This is the visible shape of a waiter figure's left upper arm, under a shirt sleeve. A metal strip inside carries the tray, so the shell sees only dressing and handling, about 20 N.

Datum: axis of the shoulder screw, on the strip's inner face.
- Strip: 5 mm thick outward, 24 mm wide, centred on the axis. It runs from 16 mm above the datum straight down to an elbow 183 mm below, where it turns forward. It is tapped M4 83 mm below the datum.
- Shoulder bar: 12 mm fore and aft, 30 mm high, ends at the strip's inner face. The M6 screw's head is 10.5 mm across.
- Torso: flat side 28 mm inboard.
- Forearm: meets this part on a 45 degree plane through a point 10.5 mm ahead and 172.5 mm below.
- Sleeve: 60 mm inside at mid-arm.

20 a year.

Since the strip does the carrying, the arm can be a 2 mm skin. PA12 sintered in powder gives the rounded shape without a mould, and the loose powder runs out at the open elbow.

The shell slides down over the strip. Two 3 mm ribs, slotted with 0.5 mm of play, guide it 45 and 120 mm below the shoulder screw; they stop short of the inner wall, so powder gets past. A 14 mm boss bears on the strip's outer face, and one M4 screw there fixes the arm, with 3 mm of nylon under its sunk head.

At the shoulder, a 14 x 32 mm window lets the bar in with 1 mm all round, and a 12 mm hole passes the shoulder screw's head, so arm and strip go on as one unit.

The elbow end is cut 0.5 mm short of the joint plane, so the two shells never press on each other. At mid-arm the section is about 46 x 48 mm, loose in its sleeve.

The model, in FreeCAD:

```python
"""Left upper arm, drawn where it sits in the figure: x points outward, y to the rear and z up, and the brief's datum lies at (116, 26, 783)."""

import math
import FreeCAD as App
import Part
from FreeCAD import Vector

CLEAR = {3: 3.4, 4: 4.5, 5: 5.5, 6: 6.6}  # clearance holes by thread
PLAY = 0.5  # a side, where a sintered piece goes over another
POST_Y = 42
POST_D = 20
BAR_L = 232
BAR_T = 12
BAR_H = 30
BAR_Z = 783
ARM_Y = POST_Y - POST_D / 2 - BAR_T / 2
STRIP_X, STRIP_T, STRIP_W, TONGUE_W, TONGUE_Y = BAR_L / 2, 5, 24, 11, -130
ELBOW_Z, ELBOW_R = 600, 36
ARM_SCREWS = [(ARM_Y, 700), (-45, ELBOW_Z)]  # (y, z) in upper arm and forearm
ARM_SEAT = 3  # plastic under each of these screws
WALL = 2
SHOULDER_X = 88
ARM_ROWS = [(-110, 96, 130, -15, 15, 2.1), (-70, 99, 141, -20, 20, 2.1), (-34, 103, 150, -22, 25, 2.1), (0, 104, 152, -20, 36, 2.2), (34, 104, 151, -22, 25, 2.1),
            (90, 101, 147, -24, 24, 2.1), (140, 94, 140, -24, 24, 2.3), (184, 89, 133, -23, 23, 2.6)]


def elbow(s):
    """The arm's spine: s runs from the middle of the elbow up the upper arm, and back along the forearm."""
    quarter = ELBOW_R * math.pi / 4
    bent = max(-quarter, min(quarter, s))
    a = math.pi / 4 - bent / ELBOW_R
    way = Vector(0, math.sin(a), math.cos(a))
    origin = Vector(0, ARM_Y - ELBOW_R * (1 - math.cos(a)), ELBOW_Z + ELBOW_R * (1 - math.sin(a))) + way * (s - bent)
    return App.Placement(origin, App.Rotation(Vector(1, 0, 0), -math.degrees(a)))


def even(rows, count):
    """Rows at even steps, on curves that pass through the given ones and never overshoot them."""
    steps = [math.hypot(b[0] - a[0], max(abs(v - u) for u, v in zip(a[1:5], b[1:5]))) for a, b in zip(rows, rows[1:])]
    rates = [[(v - u) / h for u, v in zip(a, b)] for a, b, h in zip(rows, rows[1:], steps)]
    slopes = [rates[0], *([2 * p * q / (p + q) if p * q > 0 else 0 for p, q in zip(a, b)] for a, b in zip(rates, rates[1:])), rates[-1]]
    out = []
    for i in range(count):
        s, k = i * sum(steps) / (count - 1), 0
        while k < len(steps) - 1 and s > steps[k]:
            s, k = s - steps[k], k + 1
        t, h = s / steps[k], steps[k]
        out.append([(1 + 2 * t) * (1 - t) ** 2 * a + t * (1 - t) ** 2 * h * p + t * t * (3 - 2 * t) * b + t * t * (t - 1) * h * q for a, b, p, q in zip(rows[k], rows[k + 1], slopes[k], slopes[k + 1])])
    return out


def section(row, plane, count=24):
    """A closed outline between the row's edges; fullness 2 is an ellipse, 3 nearly a rounded box."""
    s, x0, x1, y0, y1, n = row
    points = []
    for k in range(count):
        a = 2 * math.pi * k / count + math.pi / 4
        c, d = math.cos(a), math.sin(a)
        r = (abs(c) ** n + abs(d) ** n) ** (-1 / n)
        points.append(plane.multVec(Vector((x0 + x1) / 2 + (x1 - x0) / 2 * r * c, (y0 + y1) / 2 + (y1 - y0) / 2 * r * d, 0)))
    curve = Part.BSplineCurve()
    curve.interpolate(Points=points, PeriodicFlag=True, Parameters=[float(k) for k in range(count + 1)])
    return Part.Wire([curve.toShape()])


def body(rows, grow, cap, ends, spine, count):
    """A smooth solid through rows, grown or shrunk all round. cap rounds its far end off; ends moves its two ends outward."""
    rows = even(rows, count)
    near = [(rows[max(k - 1, 0)], rows[min(k + 1, count - 1)]) for k in range(count)]
    rows = [[r[0], *(r[i] + grow * (-1) ** i * math.hypot(1, (b[i] - a[i]) / (b[0] - a[0])) for i in range(1, 5)), r[5]] for r, (a, b) in zip(rows, near)]
    for k, beside, move in ((0, 1, -ends[0]), (-1, -2, ends[1])):
        share = move / (rows[k][0] - rows[beside][0])
        rows[k] = [v + (v - u) * share for u, v in zip(rows[beside], rows[k])]
    s, x0, x1, y0, y1, n = rows[-1]
    for a in (16, 32, 47, 61, 73, 84):
        f = (1 - math.cos(math.radians(a))) / 2
        rows.append([s + (cap + grow) * math.sin(math.radians(a)), x0 + (x1 - x0) * f, x1 - (x1 - x0) * f, y0 + (y1 - y0) * f, y1 - (y1 - y0) * f, n])
    return Part.makeLoft([section(r, spine(r[0])) for r in rows], True, False, False, 8)


def span(x0, x1, y0, y1, z0, z1):
    return Part.makeBox(x1 - x0, y1 - y0, z1 - z0, Vector(x0, y0, z0))


def rod(d, start, way, length):
    return Part.makeCylinder(d / 2, length, Vector(*start), Vector(*way))


def arm(grow):
    return body(ARM_ROWS, grow, cap=20, ends=(grow, 0), spine=elbow, count=28)


def round_corners(solid, radius, corners):
    """Fillets the edges along x that pass through the given (y, z) corners."""
    edges = [e for e in solid.Edges
             if any(math.hypot(e.CenterOfMass.y - y, e.CenterOfMass.z - z) < 0.01 for y, z in corners)]
    return solid.makeFillet(radius, edges)


def strip(play):
    """The arm strip with play round it: down from the shoulder, round the elbow, and tapering into the palm."""
    half, tongue, top = STRIP_W / 2 + play, TONGUE_W / 2 + play, BAR_Z + BAR_H / 2 + 1
    outline = [(ARM_Y + half, ELBOW_Z - half), (ARM_Y + half, top), (ARM_Y - half, top), (ARM_Y - half, ELBOW_Z + half), (-60, ELBOW_Z + half), (-86, ELBOW_Z + tongue),
               (TONGUE_Y - play, ELBOW_Z + tongue), (TONGUE_Y - play, ELBOW_Z - tongue), (-86, ELBOW_Z - tongue), (-60, ELBOW_Z - half)]
    points = [Vector(STRIP_X - play, y, z) for y, z in outline]
    solid = Part.Face(Part.makePolygon(points + points[:1])).extrude(Vector(STRIP_T + play, 0, 0))
    solid = round_corners(solid, 32, outline[:1])
    solid = round_corners(solid, 8, outline[1:4])
    return round_corners(solid, 3, outline[6:8])


def shoulder_window(x0, play):
    return span(x0, STRIP_X + 1, ARM_Y - BAR_T / 2 - play, ARM_Y + BAR_T / 2 + play, BAR_Z - BAR_H / 2 - play, BAR_Z + BAR_H / 2 + play)


def strip_screw(y, z):
    """The hole and counterbore of a screw that goes into the arm strip from outside."""
    face = STRIP_X + STRIP_T
    return rod(CLEAR[4], (face - 1, y, z), (1, 0, 0), 50).fuse(rod(9, (face + ARM_SEAT, y, z), (1, 0, 0), 50))


def arm_shell():
    """The whole left arm, hollow, with ribs that guide its strip and bosses that bear on it."""
    face = STRIP_X + STRIP_T
    room = arm(-WALL)
    for z in (660, 735):
        room = room.cut(span(STRIP_X - 4, 170, -20, 70, z, z + 3))
    room = room.cut(span(STRIP_X - 4, 170, -23, -20, 560, 630))
    for y, z in ARM_SCREWS:
        room = room.cut(rod(14, (face, y, z), (1, 0, 0), 50))
    shell = arm(0).cut(room)
    shell = shell.cut(strip(PLAY))
    for y, z in ARM_SCREWS:
        shell = shell.cut(strip_screw(y, z))
    return shell


# everything below the elbow's middle plane goes
forearm = span(-200, 200, -200, 200, PLAY - 400, PLAY).transformed(elbow(0).toMatrix())

p = arm_shell().cut(forearm)
p = p.cut(shoulder_window(SHOULDER_X - 5, 2 * PLAY))
p = p.cut(rod(12, (STRIP_X + 1, ARM_Y, BAR_Z), (1, 0, 0), 40))  # passes the shoulder's screw

result = p.removeSplitter()
Part.show(result)
```
